This plate carries a six-rotor drone's arms, legs and battery; a second lies 38 mm above. Positions are from its centre, in mm. M3 screws: pillars at radius 62 (30°, then every 60°), (0, ±121), (±115.7, ±58.7); clamps and legs (±100, ±19), (±140, ±19); board (±36, ±21); printed covers (±28, ±138), (±132, ±38), which scatter 0.8 over 282. M5 arm pivots: radius 85, every 60° from x. M4 battery posts: (±68, ±62). Four arm seats set the arms' angles, with M3 screws at (±51.1, ±130.4), (±45.4, ±133.7) and 3 mm dowels at (±57.6, ±126.7), (±39.8, ±136.9). Each rotor lifts 45 N at radius 625. Battery cables rise through the middle, and hands reach in. The surrounding cover's twelve faces leave 159, 150, 156 and 148 at 0°, 31.5°, 60° and 90°, mirrored. We need 120 a year.

A flat plate with this many holes is laser work, in 2 mm 7075-T6. The seats stand 138.5 mm out and the pivots 85, so 45 N at 625 mm puts 45 x 486.5 / 53.5 = 409 N on the plates at the pivot of each arm that has a seat.

The dowels decide the arms' angles, and a laser edge is too rough for that fit. Their holes are therefore reamed and their slots milled afterwards in one set-up. Each seat gets one 3.02 mm hole that places it and one slot, 3.02 by 3.8, that points at the hole and only sets the angle. Errors of up to 0.4 mm in the dowels' spacing then don't matter.

The cover screws pass slots of 3.6 by 4.4 mm that point at the centre. They take up the covers' scatter and still keep them centred.

A 40 mm hole passes the battery cables. Windows between the load paths save mass. They and the rim are chamfered 0.3 mm on both faces for hands and leads. The outline, 312 by 290 mm, stays clear of the cover.

The model, in FreeCAD:

```python
"""Lower plate."""

import FreeCAD as App
import Part
from FreeCAD import Vector
from math import atan2, cos, pi, radians, sin, tan

ARMS = range(6)
PIVOT_R, FOLD = 85, 56
CLEAR = {2.5: 2.9, 3: 3.4, 4: 4.5, 5: 5.2}
LOWER_T = 2
BODY_FACES = ((0, 161), (31.5, 151.5), (60, 158), (90, 150))  # direction and distance of each facet
LOWER_INSET = 5
PLATE_EDGE = 0.3
LOWER_HOLE_D = 40
KEY_HOLE_D = 9
INNER_WINDOW_D, INNER_WINDOW_AT = 26, (30, 43)
SECTOR_WINDOW = ((63, 74), (112, 72), (85, 116))
SIDE_WINDOW = ((66, 29), (122, 29), (122, 52), (66, 52))
END_WINDOW = ((-15, 71), (15, 71), (36, 112), (-36, 112))
SPACER_D = 8
SPACER_RING_R = 62
SPACER_END_Y = 121
STOP_REACH = 72
CLAMP_X = (100, 140)
CLAMP_BOLT_Y = 19
FERRULE_D = 32
SEAT_R = 134
SEAT_T = 9
SEAT_SCREWS_Y = (21, 27.5)
SEAT_DOWELS_Y = (13.5, 34)
DOWEL_D = 3
DOWEL_PLAY = 0.02
DOWEL_SLOT_L = 3.8
COVER_CORNER_R = 8
COVER_SCREWS = ((28, 138), (132, 38))
COVER_SLOT = (4.4, 3.6)
POST_AT = (68, 62)
PDB_SCREW = (36, 21)


def turned(point, angle):
    x, y, a = *point, radians(angle)
    return x * cos(a) - y * sin(a), x * sin(a) + y * cos(a)


def quadrants(*points):
    return [(sx * x, sy * y) for x, y in points for sx, sy in ((1, 1), (-1, 1), (-1, -1), (1, -1))]


def body_corners(inset):
    """The twelve corners of the body's plan."""
    corners = []
    for (a, p), (b, q) in zip(BODY_FACES, BODY_FACES[1:]):
        step = radians(b - a)
        corners.append(turned((p - inset, (q - inset - (p - inset) * cos(step)) / sin(step)), a))
    return sorted(quadrants(*corners), key=lambda c: atan2(c[1], c[0]))


PIVOT_XY = turned((PIVOT_R, 0), 60)
STOP_XY = tuple(p + s for p, s in zip(PIVOT_XY, turned((STOP_REACH, -(FERRULE_D + SPACER_D) / 2), 60 - FOLD)))
SPACERS_XY = [*(turned((SPACER_RING_R, 0), 30 + 60 * k) for k in ARMS), *quadrants(STOP_XY), (0, SPACER_END_Y), (0, -SPACER_END_Y)]
SEAT_SCREWS_XY = quadrants(*(turned((SEAT_R + SEAT_T / 2, y), 60) for y in SEAT_SCREWS_Y))
DOWEL_HOLES_XY, DOWEL_SLOTS_XY = (quadrants(turned((SEAT_R + SEAT_T / 2, y), 60)) for y in SEAT_DOWELS_Y)
CLAMP_BOLTS_XY = quadrants(*((x, CLAMP_BOLT_Y) for x in CLAMP_X))
PIVOTS_XY = [turned((PIVOT_R, 0), 60 * k) for k in ARMS]


def extruded(edges):
    return Part.Face(Part.Wire(edges)).extrude(Vector(0, 0, LOWER_T))


def rounded(points, radius):
    area = sum(a[0] * b[1] - a[1] * b[0] for a, b in zip(points, [*points[1:], points[0]]))
    corners = [Vector(x, y, 0) for x, y in (points if area > 0 else points[::-1])]
    arcs = []
    for i, corner in enumerate(corners):
        back = (corners[i - 1] - corner).normalize()
        ahead = (corners[(i + 1) % len(corners)] - corner).normalize()
        half = back.getAngle(ahead) / 2
        setback = radius / tan(half)
        middle = (back + ahead).normalize() * (radius / sin(half) - radius)
        arcs.append((corner + back * setback, corner + middle, corner + ahead * setback))
    edges = []
    for arc, following in zip(arcs, [*arcs[1:], arcs[0]]):
        edges.append(Part.Arc(*arc).toShape())
        edges.append(Part.LineSegment(arc[2], following[0]).toShape())
    return extruded(edges)


def plan(inset):
    return rounded(body_corners(inset), COVER_CORNER_R)


def mirrored_windows(points, radius=5):
    return [rounded([(sx * x, sy * y) for x, y in points], radius) for sx, sy in quadrants((1, 1))]


def holes(points, diameter):
    return [Part.makeCylinder(diameter / 2, LOWER_T, Vector(x, y, 0)) for x, y in points]


def slot_toward(at, target, length, width):
    centre = Vector(*at, 0)
    along = (Vector(*target, 0) - centre).normalize()
    side = Vector(-along.y, along.x, 0) * (width / 2)
    tip = along * (width / 2)
    a = centre - along * ((length - width) / 2)
    b = centre + along * ((length - width) / 2)
    return extruded([
        Part.LineSegment(a - side, b - side).toShape(),
        Part.Arc(b - side, b + tip, b + side).toShape(),
        Part.LineSegment(b + side, a + side).toShape(),
        Part.Arc(a + side, a - tip, a - side).toShape(),
    ])


def cover_slots():
    """They point at the centre, so the screws find their inserts however the nylon covers have shrunk, and keep the covers centred."""
    return [slot_toward(at, (0, 0), *COVER_SLOT) for at in quadrants(*COVER_SCREWS)]


def dowel_slots():
    """A seat's first dowel stands in a reamed hole and places it; the second stands in a slot that points at that hole, and only clocks it."""
    return [slot_toward(at, hole, DOWEL_SLOT_L, DOWEL_D + DOWEL_PLAY) for at, hole in zip(DOWEL_SLOTS_XY, DOWEL_HOLES_XY)]


def frame_plate(inset):
    """What both centre plates share."""
    openings = mirrored_windows(SECTOR_WINDOW, 6) + mirrored_windows(SIDE_WINDOW)
    for x in (sum(CLAMP_X) / 2, -sum(CLAMP_X) / 2):
        openings.append(rounded([(x - 12, -14), (x + 12, -14), (x + 12, 14), (x - 12, 14)], 5))
    openings += holes([*SPACERS_XY, *SEAT_SCREWS_XY, *CLAMP_BOLTS_XY], CLEAR[3])
    openings += holes(PIVOTS_XY, CLEAR[5])
    return plan(inset).cut(openings)


def lower_plate_blank():
    openings = mirrored_windows(END_WINDOW)[::2]
    openings += holes([(0, 0)], LOWER_HOLE_D)
    openings += holes(quadrants(INNER_WINDOW_AT), INNER_WINDOW_D)
    openings += cover_slots()
    openings += holes(quadrants(PDB_SCREW), CLEAR[3])
    openings += holes(quadrants(POST_AT), CLEAR[4])
    return frame_plate(LOWER_INSET).cut(openings)


def windows_of(face):
    """A plate's openings that are larger than its screw holes."""
    return [wire for wire in face.Wires if not wire.isSame(face.OuterWire) and wire.Length > pi * KEY_HOLE_D]


def make_lower_plate():
    """The battery harness, soldered to the distribution board on the bench, passes through the middle.

    Rim and windows, which hands and leads meet, are chamfered on both faces.
    """
    plate = lower_plate_blank()
    flats = [face for face in plate.Faces if face.BoundBox.ZLength < LOWER_T / 2]
    plate = plate.makeChamfer(PLATE_EDGE, [edge for face in flats for wire in (face.OuterWire, *windows_of(face)) for edge in wire.Edges])
    return plate.cut(holes(DOWEL_HOLES_XY, DOWEL_D + DOWEL_PLAY) + dowel_slots())


result = make_lower_plate()
Part.show(result)
```
